At a loading table, a bare aluminium disc is set down on a metal support and locked. This part lies between the two and protects the disc's underside.

- The support's flat land runs from 169.9 to 229 mm diameter and lies 0.5 mm below the disc's underside. The part is glued to this land and must stay there when the disc is lifted off.
- The disc's own bore is 190 mm. Inside it sits a steel ring that slides up and down by 0.8 mm; it must stay free.
- The disc with its wafers weighs 27 kg, and the lock pulls it down with 1,170 N more.
- The disc comes warm from a vacuum chamber and goes back into one, so nothing may rub off on it or give off vapour later.
- One a machine, 50 a year.

A soft, clean skin is wanted, half a millimetre thick. Cured silicone sheet in a low-outgassing grade does that: it stands the warmth, leaves no marks on bare aluminium and can be bought in the thickness needed. It need not conduct heat, as this support has no cooling, so a plain grade without heat-conducting filler is used. Cutting a flat ring from sheet needs no mould.

The bore is 192 mm. It starts 1 mm outside the disc's own bore, so the disc lies on it while the sliding steel ring stays free. The outside is 228 mm, 0.5 mm inside the land's edge, where nothing can peel it up. A thin film of low-outgassing silicone adhesive holds it on the land, so that it doesn't leave with the disc.

That leaves 11,900 mm² under load. Weight and lock together are 265 + 1,170 = 1,435 N, or 0.12 MPa, which squeezes such a thin layer very little. The disc's height therefore stays where the support sets it. The ring has no holes or slits.

The model, in CadQuery:

```python
"""Loading ring."""

import cadquery as cq

LOADING_RING = (192, 228, 0.5)  # bore, outside, thickness


def make_loading_ring():
    """A silicone skin, on which the disc lies at the table."""
    bore, outside, thickness = LOADING_RING
    return cq.Workplane("XY").circle(outside / 2).circle(bore / 2).extrude(thickness)


result = make_loading_ring()
```
